- Underside and rear wall of a 25 kg benchtop cooling unit, lifted by fingers beneath.
- Datum: centre x, front face y, bench z; mm.
- Feet: M5 at x ±222, y 60/535, tops z 20.
- Six plate posts: M4 at x 0/±176, y 100/220; hand load 100 N.
- Compressor, 7 kg: M6 at x -185/-15, y 435/505.
- Condenser stand: M4 at x 34.7/174.7; floor y 509, rear z 91.
- C14 inlet, rear: centre x -190, z 76; cut-out 47.5 wide, 27.5 high; M3 at z 56/96.
- Rear panel: M4 at x 0/±212, z 108.
- Earth studs, M4: floor (-150, 540), (40, 420), (105, 410); rear x -140, z 85.
- Side plates end at x ±240; deck meets its front at z 51, hood its rear (y 580) at z 116.
- Deck screws, 8 mm across, driven from below: x ±228, y 85/250.
- Meltwater gets in; no opening passes a 12 mm finger. 300 a year.

One strip of 1.5 mm DC01 makes the front wall, floor and rear wall, so no seam crosses the wet floor. It is laser cut, bent, welded to the side plates and powder coated. Both bends have a 30 mm outer radius, 20 times the thickness, so they are rolled. The front one ends only 1 mm below the wall's edge, and rolls leave the end of a strip straight, so the blank is cut 40 mm longer in front and trimmed to z 51 after rolling.

The front wall stops at z 51 and the rear one at z 116, where deck and hood take over. The rear wall is high enough to hold the inlet, with the panel's screws above it.

The four holes under the deck screws are 10 mm. An 8 mm washer passes, a 12 mm finger doesn't. Three 6 mm drains lie at y 400, where I expect the floor to sag lowest.

Foot holes are 6.4 mm for M5 clinch nuts; post and stand holes are 4.5 mm, which leaves M4 screws some play. The middle posts stand on plain sheet between feet 444 mm apart, so the floor will give a little under a hand. Lasting set is to be tested.

CAD program (build123d, mm):

```python
"""Floor pan."""

from build123d import *

W = 480
D = 580
T, CORNER_R = 1.5, 30
FLOOR_Z = 20  # fingers reach under the floor to carry it
DECK_Z = 51
PLATE_Z = 82
SEAM_Z = 116
LEDGE_X = 228
ACCESS_D = 10
CLEAR = {3: 3.4, 4: 4.5, 5: 5.5, 6: 6.6}
CLINCH = {3: (4.2, 6.3, 1.5), 4: (5.4, 7.9, 2), 5: (6.4, 8.7, 2)}  # shank, body, height
INSIDE_Z = FLOOR_Z + T
SKIN = 1
TAB_X = 40
TAB_END = 344
DRAIN_D = 6
LINE_R = 12.5
RUN_PITCH = 44
FINS = 60
FIN_T = 0.2
FIN_PITCH = 2.8
PASSES = 6
CORE_X = 22
CORE_Z = 197
CORE_L, CORE_H = (FINS - 1) * FIN_PITCH + FIN_T, PASSES * 2 * LINE_R
FAN_X = CORE_X + CORE_L / 2
CASE_T = 1
CASE_H = CORE_H + 2 * CASE_T
STAND_Y = 521
STAND_Z = CORE_Z - CASE_H / 2
POT_X = -100
POT_Y = 470
MOUNT_PITCH = (170, 70)
INLET_X, INLET_Z, INLET_CUT, INLET_PITCH, FLANGE_T = -190, 76, (27.5, 47.5), 40, 3  # IEC 60320 C14


def places(axis, points):
    return [Location(Plane(p, z_dir=axis)) for p in points]


UP = (0, 0, 1)
DOWN = (0, 0, -1)
FRONT = (0, -1, 0)
BACK = (0, 1, 0)
INLET = Plane((INLET_X, D, INLET_Z), UP, BACK).location
FEET = places(DOWN, [(s * 222, y, FLOOR_Z) for s in (-1, 1) for y in (60, 535)])
POSTS = [(x * 4 * RUN_PITCH, y) for x in (-1, 0, 1) for y in (100, 220)]
POST_SCREWS = places(DOWN, [(x, y, FLOOR_Z) for x, y in POSTS])
MOUNTS = [Pos(POT_X, POT_Y, INSIDE_Z) * p for p in GridLocations(*MOUNT_PITCH, 2, 2).local_locations]
DECK_SCREWS = places(DOWN, [(s * LEDGE_X, y, DECK_Z - T) for s in (-1, 1) for y in (85, 250)])
PANEL_SCREWS = places(BACK, [(s * 212, D + T, z) for z, row in ((108, (-1, 0, 1)), (135, (-1, 1)), (288, (-1, 0, 1))) for s in row])
STAND_SCREWS = [p for way, y, z in ((DOWN, STAND_Y - 12, FLOOR_Z), (BACK, D, STAND_Z - 30)) for p in places(way, [(FAN_X + s * 70, y, z) for s in (-1, 1)])]
INLET_SCREWS = [Pos(s * INLET_PITCH / 2, 0, FLANGE_T) for s in (-1, 1)]
STUDS = [Pos(-150, 540, FLOOR_Z), Pos(TAB_X, 420, FLOOR_Z), Pos(TAB_X, TAB_END - 10, PLATE_Z - SKIN),
         Pos(72, 346, SEAM_Z), Pos(105, 410, FLOOR_Z), *places(FRONT, [(-140, D, 85)]), Pos(-LEDGE_X, 545, SEAM_Z) * Rot(0, 0, 90)]
DRAINS = [(x, 400, FLOOR_Z) for x in (-70, -10, 50)]  # where the floor sags lowest
PAN = [(0, DECK_Z), (0, FLOOR_Z, CORNER_R), (D, FLOOR_Z, CORNER_R), (D, SEAM_Z)]


def outline(corners):
    """A face through corners (u, v) or (u, v, radius)."""
    with BuildSketch() as sketch:
        Polygon(*[c[:2] for c in corners], align=None)
        for u, v, radius in (c for c in corners if c[2:]):
            fillet(sketch.vertices().sort_by_distance((u, v, 0))[0], radius)
    return sketch.sketch


def inset(corners, t=T):
    """The corners of a section's inner face."""
    ways = [(Vector(b[:2]) - Vector(a[:2])).normalized() for a, b in zip(corners, corners[1:])]
    inner = []
    for corner, a, b in zip(corners, ways[:1] + ways, ways + ways[-1:]):
        p = Vector(corner[:2]) + Vector(UP).cross(a + b) * t / (1 + a.dot(b))
        inner.append((p.X, p.Y, *[r - t if a.cross(b).Z > 0 else r + t for r in corner[2:]]))
    return inner


def section(corners, t=T):
    return outline(corners + inset(corners, t)[::-1])


def pierce(spots, d):
    with Locations(*spots):
        Cylinder(d / 2, 12, mode=Mode.SUBTRACT)


with BuildPart() as pan:
    with BuildSketch(Plane.YZ):
        add(section(PAN))
    extrude(amount=W / 2, both=True)
    pierce(POST_SCREWS + STAND_SCREWS, CLEAR[4])
    pierce(FEET, CLINCH[5][0])
    pierce(MOUNTS, 6)
    pierce(PANEL_SCREWS[:3], CLINCH[4][0])
    pierce([INLET * p for p in INLET_SCREWS], CLINCH[3][0])
    pierce(STUDS[:2] + STUDS[4:6], 4)
    pierce([p * Pos(0, 0, DECK_Z - T - FLOOR_Z) for p in DECK_SCREWS], ACCESS_D)
    pierce(DRAINS, DRAIN_D)
    with Locations(INLET):
        Box(*INLET_CUT, 4 * T, mode=Mode.SUBTRACT)

result = pan.part
```
